This bracket joins two actuators of a robot's hip: it turns with the roll actuator and holds the pitch actuator. Measure from the point where the two axes cross.

- Roll output, 88 mm behind: flat face, six M5 on 40 mm, three 8 mm dowels on 30 mm standing 6 mm proud, one pointing inboard, the first screw 30° from it. A 55 × 70 mm shaft seal runs on your part here.
- Pitch actuator: 106 mm case, 72 mm long, mounting face 26 mm outboard, body inboard of it. Eight M4 on 94 mm, the first at 22.5°. Its output passes outboard through another 55 × 70 mm seal, 4 mm wide.
- A 4.4 mm cable passes outboard just behind the case.
- A plastic sleeve sits on your part's outboard face, 32 mm outboard. Two M3 screws hold it, 65 mm behind, 25 mm above and below the pitch axis.
- Roll ends at ±45° on a fixed steel tooth. It points inboard, is 30° wide, reaches in from a ring of 82 mm bore to 31.5 mm radius and lies, like the ring, 79 to 82 mm behind.

Each actuator peaks at 120 N·m, and the leg puts up to 430 N on the pitch axis. 200 a year, indoors.

Two faces at right angles have to stay square under load, so I mill the bracket as one L from 7075 and bolt nothing together.

An 8 mm plate takes the pitch actuator in a 106.1 mm pilot, 2 mm deep, which leaves 6 mm under the screws. Its 70 mm bore holds the seal, and a slot behind the case passes the cable. The upright wall is 15 mm thick and 80 mm wide. It stands 8 mm clear of the case. Pitch torque and the leg's weight twist it with about 120 + 430 × 0.068 = 150 N·m, which gives roughly 30 MPa.

A 55 mm boss runs from the wall through the seal to the roll output, with through holes for screws and dowels. Round its foot is a cam of 39.5 mm radius, 240° wide. With the 30° tooth opposite, that leaves 45° each way, so the stop needs no piece of its own here. The part is tumbled and anodised.

CAD program (CadQuery, mm):

```python
"""Hip carrier. x points behind and z outboard; the two axes cross at z = 90."""

import math
import cadquery as cq

ROLL_X = 90
ROLL_RANGE = (-45, 45)
SIDES = (1, -1)
EDGE = 0.5
THREAD_PITCH = {3: 0.5, 4: 0.7, 5: 0.8, 6: 1.0}
CLEARANCE = {3: 3.4, 4: 4.5, 5: 5.5}


def polar(r, angle):
    return (r * math.cos(math.radians(angle)), r * math.sin(math.radians(angle)))


CASE_D = 106
DOWEL_D = 8
PILOT_BORE = CASE_D + 0.1
PILOT_DEPTH = 2
BOSS_D, SEAL_D = 55, 70  # every driven part runs in a 55 x 70 lip seal
ROLL_FACE = 88
PITCH_FACE = 116
MOUNT_T = 6
YOKE_R, YOKE_Z, YOKE_BASE, YOKE_HALF = 57, (PITCH_FACE - PILOT_DEPTH, PITCH_FACE + MOUNT_T), (61, 76), 40
YOKE_SLOT = (48, 61, -8, 8)
SLEEVE_SCREWS = [(65, s * 25) for s in SIDES]
TOOTH_HALF = 15
CAM_R = 39.5
CAM_GAP = 0.5
ROLL_CAM_HALF = 180 - (ROLL_RANGE[1] - ROLL_RANGE[0]) / 2 - TOOTH_HALF
ROLL_CAM_END = ROLL_FACE - MOUNT_T - CAM_GAP
YOKE_T = YOKE_Z[1] - YOKE_Z[0]


def roll_plane(x):
    """A workplane square to the roll axis, centred on it."""
    return cq.Workplane("YZ", origin=(x, 0, ROLL_X))


# ring around the pitch axis, widened towards the roll flange
yoke = (
    cq.Workplane("XY", origin=(0, 0, YOKE_Z[0]))
    .moveTo(*polar(YOKE_R, -76))
    .lineTo(YOKE_BASE[1], -YOKE_HALF)
    .lineTo(YOKE_BASE[1], YOKE_HALF)
    .lineTo(*polar(YOKE_R, 76))
    .threePointArc((-YOKE_R, 0), polar(YOKE_R, -76))
    .close()
    .extrude(YOKE_T)
)

# roll flange
low = ROLL_X - BOSS_D / 2 - 1.5
flange = (
    cq.Workplane("XY", origin=(YOKE_BASE[0], 0, low))
    .box(YOKE_BASE[1] - YOKE_BASE[0], 2 * YOKE_HALF, YOKE_Z[0] - low, centered=(False, True, False))
    .edges("|X and <Z")
    .fillet(20)
)
boss = (
    roll_plane(YOKE_BASE[1])
    .circle(BOSS_D / 2)
    .extrude(ROLL_FACE - YOKE_BASE[1])
    .faces(">X")
    .edges()
    .chamfer(EDGE)
)

# the cam that meets the stop ring's tooth, cut off level with the yoke
cam_t = ROLL_CAM_END - YOKE_BASE[1]
cam = (
    roll_plane(YOKE_BASE[1])
    .lineTo(*polar(CAM_R, 90 - ROLL_CAM_HALF))
    .threePointArc((0, CAM_R), polar(CAM_R, 90 + ROLL_CAM_HALF))
    .close()
    .extrude(cam_t)
    .union(roll_plane(YOKE_BASE[1]).circle(BOSS_D / 2).extrude(cam_t))
    .edges("|X")
    .edges(">Z")
    .fillet(3.4)
    .intersect(cq.Workplane("XY").box(200, 2 * YOKE_R, YOKE_Z[1], centered=(True, True, False)))
)

carrier = yoke.union(flange).union(boss).union(cam)

# pilot bore and seal seat, each with a lead-in
bores = (
    cq.Workplane("XZ")
    .polyline([
        (0, YOKE_Z[0]),
        (PILOT_BORE / 2 + EDGE, YOKE_Z[0]),
        (PILOT_BORE / 2, YOKE_Z[0] + EDGE),
        (PILOT_BORE / 2, PITCH_FACE),
        (SEAL_D / 2, PITCH_FACE),
        (SEAL_D / 2, YOKE_Z[1] - EDGE),
        (SEAL_D / 2 + EDGE, YOKE_Z[1]),
        (0, YOKE_Z[1]),
    ])
    .close()
    .revolve(360, (0, 0), (0, 1))
)
carrier = carrier.cut(bores)

x0, x1, y0, y1 = YOKE_SLOT
slot = (
    cq.Workplane("XY", origin=((x0 + x1) / 2, (y0 + y1) / 2, YOKE_Z[0]))
    .rect(x1 - x0, y1 - y0)
    .extrude(YOKE_T)
    .edges("|Z")
    .fillet(3.5)
)
carrier = carrier.cut(slot)

mount_holes = (
    cq.Workplane("XY", origin=(0, 0, YOKE_Z[0]))
    .polarArray(94 / 2, 22.5, 360, 8)
    .circle(CLEARANCE[4] / 2)
    .extrude(YOKE_T)
)
carrier = carrier.cut(mount_holes)

# blind M3 threads; the tap drill goes two pitches further
top = cq.Workplane("XY", origin=(0, 0, YOKE_Z[1])).pushPoints(SLEEVE_SCREWS)
carrier = carrier.cut(top.circle(3 / 2).extrude(-7))
carrier = carrier.cut(top.circle((3 - THREAD_PITCH[3]) / 2).extrude(-7 - 2 * THREAD_PITCH[3]))

# output screws and dowels through the roll flange
flange_t = ROLL_FACE - YOKE_BASE[0]
output_holes = roll_plane(YOKE_BASE[0]).polarArray(40 / 2, 0, 360, 6).circle(CLEARANCE[5] / 2).extrude(flange_t)
output_dowels = roll_plane(YOKE_BASE[0]).polarArray(30 / 2, -90, 360, 3).circle((DOWEL_D + 0.03) / 2).extrude(flange_t)
carrier = carrier.cut(output_holes).cut(output_dowels)

result = carrier
```
